- Top piece of a folding propeller's hub, under the heads of the hinge bolts.
- Datum: rotor axis at the part's underside, z up.
- It lies on a plate 89 mm long and 26 mm wide that narrows to 19 mm at its ends, and must not overhang it.
- At x ±34.5 a hinge sleeve rises 0.6 mm above that plate. It is 6.96 mm in diameter, and its end is chamfered to a ring, 6.36 mm outside and 4.2 mm inside. The part must press on it.
- M4 button-head bolts, heads 7.6 mm across, tightened to 1.5 N m.
- Four M3 cap screws on a 20 mm circle, in 5.8 mm pockets, must stay within reach of a key when this part is on.
- Spins at 3,650 rpm, outdoors; hands grip it when folding the blades.
- Yearly need: 800.

The part has to carry two bolt heads and stay out of the way of four screws, so it becomes a frame: two ends joined by slim rails. It is milled from 6061 plate.

**Ends.** A seat 7 mm wide and 0.6 mm deep takes each sleeve's end, so the bolt clamps the sleeve solid. The bolt pulls about 1.5 / (0.2 × 0.004) = 1,875 N. Over the ring's 17.9 mm² this is 105 MPa, well below the alloy's yield. The 3 mm thickness leaves 1.9 mm between the sleeve's seat and the 9.5 mm pocket for the head.

**Opening.** It is 56 mm long and 20.6 mm wide. The screw pockets reach 10 mm from the centre line and the opening 10.3 mm, so a key gets to all four. The rails beside it are 2.2 mm wide.

**Outline.** At 83 × 25 mm it stays inside the plate below. The outer top edge is rounded to 1 mm for the hands. Fingers can also reach the top edges of the opening and of the bolt pockets, which the cutter would leave sharp, so these have a 0.3 mm chamfer. Between it and the rounding, the rails keep a flat 2.2 − 1 − 0.3 = 0.9 mm wide.

The part in OpenSCAD (millimetres):

```openscad
// Hub cover.

$fn = 96;
eps = 0.01;

HINGE_X = 34.5;
HINGES = [[-HINGE_X, 0], [HINGE_X, 0]];
// plans: length, width, shoulder, end, corner
CREST_PLAN = [41.5, 12.5, 19, 7.5, 5];
CREST_T = 3;
CREST_R = 1;
RECESS_PLAN = [28, 10.3, 17, 7.5, 4];
SHOULDER_R = 20;
BOLT_HOLE = 4.2;
BOLT_POCKET_D = 9.5;
BOLT_POCKET_L = 0.5;
PIVOT_D = 7;
CREST_SEAT = 0.6;
EDGE_CHAMFER = 0.3;  // round the opening and the bolt pockets, for the fingers
ARC_STEPS = 16;

function heading(a, b) = atan2(b.y - a.y, b.x - a.x);

// Arc of radius r in corner v of a counterclockwise outline, between p and n.
function corner_arc(p, v, n, r) =
    let (
        start = heading(p, v) - 90,
        turn = (heading(v, n) - heading(p, v) + 360) % 360,
        mid = start + turn / 2,
        centre = v - r / cos(turn / 2) * [cos(mid), sin(mid)]
    )
    [for (i = [0:ARC_STEPS])
        let (a = start + turn * i / ARC_STEPS)
        centre + r * [cos(a), sin(a)]];

// The boat-shaped plan of the cover, and of its opening.
module hub_plan(plan) {
    length = plan[0];
    width = plan[1];
    shoulder = plan[2];
    end = plan[3];
    corner = plan[4];
    half = [[shoulder, -width], [length, -end], [length, end], [shoulder, width]];
    points = concat(half, -half);
    radii = [SHOULDER_R, corner, corner, SHOULDER_R];
    polygon([for (i = [0:7])
        each corner_arc(points[(i + 7) % 8], points[i], points[(i + 1) % 8], radii[i % 4])]);
}

// The full cover, its top edge rounded.
module crest() {
    hull()
        for (i = [0:ARC_STEPS]) {
            a = 90 * i / ARC_STEPS;
            linear_extrude(CREST_T - CREST_R + CREST_R * sin(a))
                offset(delta = -CREST_R * (1 - cos(a)))
                    hub_plan(CREST_PLAN);
        }
}

// The opening, straight up to the chamfer at its top edge.
module recess() {
    translate([0, 0, -eps])
        linear_extrude(CREST_T + 2 * eps)
            hub_plan(RECESS_PLAN);
    hull() {
        translate([0, 0, CREST_T - EDGE_CHAMFER])
            linear_extrude(eps)
                hub_plan(RECESS_PLAN);
        translate([0, 0, CREST_T + eps])
            linear_extrude(eps)
                offset(delta = EDGE_CHAMFER + eps)
                    hub_plan(RECESS_PLAN);
    }
}

module hinge_cut() {
    // pivot seat
    translate([0, 0, -eps])
        cylinder(d = PIVOT_D, h = CREST_SEAT + eps);
    // bolt hole and its pocket
    translate([0, 0, -eps])
        cylinder(d = BOLT_HOLE, h = CREST_T + 2 * eps);
    translate([0, 0, CREST_T - BOLT_POCKET_L])
        cylinder(d = BOLT_POCKET_D, h = BOLT_POCKET_L + eps);
    translate([0, 0, CREST_T - EDGE_CHAMFER])
        cylinder(r1 = BOLT_POCKET_D / 2,
                 r2 = BOLT_POCKET_D / 2 + EDGE_CHAMFER + eps,
                 h = EDGE_CHAMFER + eps);
}

difference() {
    crest();
    recess();
    for (p = HINGES)
        translate(p) hinge_cut();
}
```
